Needed: the ring on top of a pool robot that holds its removable outlet cage and the wire bail it is hauled up by. Heights are in mm from the lid's seat, angles counterclockwise from the bail's axis.

- Lid: recess 88 across; four 3.5 mm screws from below on radius 40.2 at 54, 126, 234 and 306 degrees.
- Bail: 4 mm wire, supplied bent, with 7 x 1.5 heads at radius 39 to 40.5; axis at height 9.7. It bends away from radius 46 and swings 180 degrees round the ring; its loop leaves a radius of 53 clear inside. Small keepers may close the space under its ends.
- Cage: hoop 72.6 across; two opposite lugs, 6 wide, to radius 38.6, heights 4.6 to 13.6. They enter at 85 degrees and lock at 115, pushed up by foam.
- 150 N upward on the bail.
- Sun and pool water; 10,000 a year.

Because the bail comes already bent and headed, it cannot be threaded through a hole. Its slots and head pockets are therefore open from below: the bail is laid in, keepers close the space, and the lid shuts it. The slot is 4.4 mm wide, so the 7 mm head cannot pull through.

The rim is 98 mm across with ten scallops 4 mm deep. Two of them fall at the bail, where the rim is only 45 mm in radius and clears the wire's bend at 46 mm.

Under a 2.4 mm top plate the cage's lugs turn between stops and overlap the plate by 2 mm. Entries 6.6 mm wide let them in. The four screw bosses carry about 38 N each.

ASA suits the sun. Walls are 2.4 mm and the lobes are cored, and everything inside opens downward, so the injection mould needs no slides. Behind the scallops the rim is about 4 mm thick, and faint sinks may show there.

CAD program (build123d, mm):

```python
"""Collar. The lid's seat, the brief's zero height, is at z = 205 here; X is the bail's axis."""

import math
from build123d import *

DRAFT = 1.0
SLIM_DRAFT = 0.6  # the screws' pilots and the bail's pockets
SMALL_BOSS_D = 7.2
SMALL_PILOT = 2.8
SEAT_Z = 205
DUCT_FLANGE_T = 2.5
GASKET_ROOM = 2.1
DUCT_FLANGE_Z = SEAT_Z + GASKET_ROOM
CAGE_Z = DUCT_FLANGE_Z + DUCT_FLANGE_T
HOOP_R = 36.3
WINDOW_TURN = 40
COLLAR_R, COLLAR_RIM_R, COLLAR_RIM_Z, COLLAR_TOP, COLLAR_WALL = 43.5, 49, 212.5, 221, 2.4
SCALLOPS, SCALLOP_R, SCALLOP_DEPTH = 10, 13, 4
COLLAR_SCREW_R, COLLAR_SCREWS = 40.2, (54, 126, 234, 306)
LUG_R, LUG_W, LUG_ANGLE, BAYONET, BAYONET_PLAY = 38.6, 6, 90, 30, 0.3  # the cage twists out by hand
BAIL_SLOT = 4.4
BAIL_TIP = 39
BAIL_HEAD = (7, 1.5)
BAIL_POCKET = (7.9, 2.4)
BAIL_Z = COLLAR_RIM_Z + BAIL_SLOT / 2
BAIL_TURN = 15


def run(length, angle=DRAFT):
    """How far a drafted face moves over its length."""
    return abs(length) * math.tan(math.radians(angle))


def peg(d, z0, z1, angle=DRAFT):
    """A round post on Z, d across at z0, narrowing toward z1."""
    plane = Plane((0, 0, z0), (1, 0, 0), (0, 0, z1 - z0))
    if not angle:
        return Solid.make_cylinder(d / 2, abs(z1 - z0), plane)
    return Solid.make_cone(d / 2, d / 2 - run(z1 - z0, angle), abs(z1 - z0), plane)


def ruled(*wires):
    return Solid.make_loft(wires, ruled=True)


def oblong(w, l, r, z):
    x, y, k = w / 2, l / 2, r * (1 - math.sqrt(0.5))
    if not r:
        return Wire.make_polygon([(x, y, z), (-x, y, z), (-x, -y, z), (x, -y, z)])
    corner = [(x, y - r), (x - k, y - k), (x - r, y)]
    arcs = [Edge.make_three_point_arc(*[(sx * a, sy * b, z) for a, b in corner[:: sx * sy]]) for sx, sy in ((1, 1), (-1, 1), (-1, -1), (1, -1))]
    return Wire([e for a, b in zip(arcs, arcs[1:] + arcs) for e in (a, Edge.make_line(a @ 1, b @ 0))])


def pad(w, l, r, z0, z1, angle=DRAFT):
    """A block on Z with round corners, w by l at z0, narrowing toward z1."""
    if not angle:
        return Solid.extrude(Face(oblong(w, l, r, z0)), (0, 0, z1 - z0))
    less = run(z1 - z0, angle)
    return ruled(oblong(w, l, r, z0), oblong(w - 2 * less, l - 2 * less, r and max(r - less, 0.3), z1))


def polar(r, angle, z=0):
    return Vector(r * math.cos(math.radians(angle)), r * math.sin(math.radians(angle)), z)


def bail_slot():
    """On +X, open downward."""
    half, x = BAIL_SLOT / 2, BAIL_TIP + BAIL_HEAD[1]
    foot = half + run(BAIL_Z - SEAT_Z)
    sides = Wire.make_polygon([(x, half, BAIL_Z), (x, foot, SEAT_Z), (x, -foot, SEAT_Z), (x, -half, BAIL_Z)], close=False)
    return Solid.extrude(Face(Wire([*sides.edges(), Edge.make_three_point_arc(sides @ 1, (x, 0, BAIL_Z + half), sides @ 0)])), (COLLAR_RIM_R - x, 0, 0))


under, bore_r, locked = COLLAR_TOP - COLLAR_WALL, HOOP_R + BAYONET_PLAY, WINDOW_TURN + LUG_ANGLE - BAIL_TURN
with BuildPart() as collar:
    add(peg(2 * COLLAR_RIM_R, COLLAR_RIM_Z, COLLAR_TOP, 3))
    with PolarLocations(COLLAR_RIM_R - SCALLOP_DEPTH + SCALLOP_R, SCALLOPS):
        add(peg(2 * SCALLOP_R, COLLAR_RIM_Z, COLLAR_TOP, -2), mode=Mode.SUBTRACT)
    fillet(collar.faces().sort_by(Axis.Z)[-1].edges(), 1.6)
    with PolarLocations(COLLAR_R + 1.7, SCALLOPS, 180 / SCALLOPS):  # the lobes are cored
        add(pad(3.2, 12.5, 1.4, COLLAR_RIM_Z, under), mode=Mode.SUBTRACT)
    add(peg(2 * COLLAR_R, COLLAR_RIM_Z, SEAT_Z))
    add([peg(2 * (COLLAR_R - COLLAR_WALL), SEAT_Z, under), peg(2 * bore_r, SEAT_Z, COLLAR_TOP, 0), peg(2 * bore_r + 1, COLLAR_TOP, under + 1, 45)], mode=Mode.SUBTRACT)
    with PolarLocations(0, 2, locked - BAYONET):  # the lugs go in here
        add(Pos(bore_r, 0) * pad(2 * (LUG_R - HOOP_R), LUG_W + 2 * BAYONET_PLAY, 0, under, COLLAR_TOP, 0), mode=Mode.SUBTRACT)
    for angle, way in ((locked, 1), (locked - BAYONET, -1)):  # a stop at each end of their way
        with PolarLocations(0, 2, angle):
            add(Pos(bore_r + 2.8, way * (LUG_W / 2 + 1.2)) * pad(5.2, 2.4, 0, under, CAGE_Z - 1))
    with Locations(*[polar(COLLAR_SCREW_R, angle) for angle in COLLAR_SCREWS]):
        add(peg(SMALL_BOSS_D - 0.8, SEAT_Z, under, -DRAFT))
        add(peg(SMALL_PILOT, SEAT_Z, under, SLIM_DRAFT), mode=Mode.SUBTRACT)
    with PolarLocations(0, 2):  # the bail's heads lie in pockets behind its slots
        add(Pos(bore_r + 2.9, 0) * pad(5.6, BAIL_POCKET[0] + 4, 0, under, SEAT_Z, SLIM_DRAFT))
        add([bail_slot(), Pos(BAIL_TIP + BAIL_HEAD[1] / 2, 0) * pad(*BAIL_POCKET[::-1], 0, SEAT_Z, BAIL_Z + BAIL_POCKET[0] / 2 - 0.2, SLIM_DRAFT)], mode=Mode.SUBTRACT)

result = collar.part
```
